Front, left side and back of a dispense controller's case, 96 mm wide, 160 mm deep and 166 mm high, are to be one part; a separate 1.5 mm cover closes bottom, right side and top. From the front's bottom centre (x right, z up), the face takes a 72 x 36 mm timer to DIN 43700 at (0, 130), a 16 mm gauge at (-15, 84), a 10 mm vacuum valve at (29, 79), a 22 mm regulator at (-15, 30) and a 19.2 x 13 mm switch at (28, 28). Tubes and cables leave the back through 20 mm grommets at z = 45 and 130. The cover's M3 screws enter from above and below at x = -38, 45 and 115 mm behind the front. The left side may hang on a bracket by M3 screws 10 and 140 mm back, at z = 30 and 145, carrying about 20 N. Volume: 240 a year.

Three walls in a row make a U, which is one laser-cut blank with two main bends. DC01 steel 1.5 mm thick holds the panel units and takes powder coat well.

The cover needs threads at top and bottom, so the left wall has a tab at each, 16 mm wide and 96 mm long. Each tab has two 4.2 mm holes for M3 clinch nuts, because 1.5 mm sheet is too thin to tap. Four more such holes in the left wall take the bracket's screws. Reliefs beside the tabs, cut 1 mm past their bends, keep the wall from tearing there; the tabs are bent first.

The face has a 68 x 33 mm timer window, a switch window and three round holes 0.3 mm over their units' threads. Front and back stop 0.3 mm short of the cover's sheet on three sides, so the paint doesn't jam, and their free corners are rounded to 2 mm.

The model, in OpenSCAD:

```openscad
// Controller chassis.

$fn = 96;

CLINCH_HOLE = 4.2;
BUTTON_D = 16;
STOP_D = 22;
CASE = [96, 160, 166];
CASE_T = 1.5;
TIMER = [0, 130];
TIMER_WINDOW = [68, 33];
GAUGE = [-15, 84];
VACUUM = [29, 79];
REGULATOR = [-15, 30];
CASE_SWITCH = [28, 28];
CASE_COVER_SCREWS = [for (y = [45, 115]) [-38, y]];
CASE_GROMMETS = [[0, 45], [0, 130]];
CASE_SCREWS = [for (y = [10, 140], z = [30, 145]) [y, z]];

x = CASE[0] / 2;
d = CASE[1];
low = CASE_T;
high = CASE[2] - CASE_T;
gap = 0.3;
eps = 0.01;

function arc(centre, r, from) =
    [for (i = [0 : $fn / 4]) let (a = from + i * 360 / $fn) centre + r * [cos(a), sin(a)]];

// Rectangle from the origin, with its two corners at x = 0 rounded.
module rounded(size, r) {
    polygon(concat(
        arc([r, r], r, 180),
        [[size[0], 0], size],
        arc([r, size[1] - r], r, 90)
    ));
}

// Section of a sheet folded to a channel that is open towards +x, bent at an inner radius of t.
module folded(size, t) {
    difference() {
        rounded(size, 2 * t);
        translate([t, t]) rounded([size[0], size[1] - 2 * t], t);
    }
}

// Extrudes an x-z section from one y to another.
module along_y(from, to) {
    translate([0, to, 0])
        rotate([90, 0, 0])
            linear_extrude(to - from) children();
}

// front, left side and back
module wrap() {
    end = x - CASE_T - gap;
    intersection() {
        translate([-x, 0, 0])
            linear_extrude(CASE[2]) folded([CASE[0], d], CASE_T);
        along_y(-1, d + 1)
            translate([end, low + gap])
                mirror([1, 0])
                    rounded([end + x + 1, high - low - 2 * gap], 2);
    }
}

difference() {
    union() {
        difference() {
            wrap();
            for (z = [low, high])  // bend reliefs
                translate([-x - eps, 30, z - 4])
                    cube([CASE_T + 2 * eps, d - 60, 8]);
        }
        along_y(32, d - 32)
            translate([-x, low]) folded([16, high - low], CASE_T);
    }

    for (p = CASE_COVER_SCREWS, z = [low, high - CASE_T])
        translate([p[0], p[1], z - eps])
            cylinder(d = CLINCH_HOLE, h = CASE_T + 2 * eps);
    for (p = CASE_SCREWS)
        translate([-x - eps, p[0], p[1]])
            rotate([0, 90, 0])
                cylinder(d = CLINCH_HOLE, h = CASE_T + 2 * eps);

    along_y(-eps, CASE_T + eps) {
        translate(TIMER) square(TIMER_WINDOW, center = true);  // DIN 43700 cut-out, 72 x 36
        translate(CASE_SWITCH) square([19.2, 13], center = true);
        for (hole = [[BUTTON_D, GAUGE], [10, VACUUM], [STOP_D, REGULATOR]])
            translate(hole[1]) circle(d = hole[0] + 0.3);
    }
    along_y(d - CASE_T - eps, d + eps)
        for (p = CASE_GROMMETS)
            translate(p) circle(d = 20);
}
```
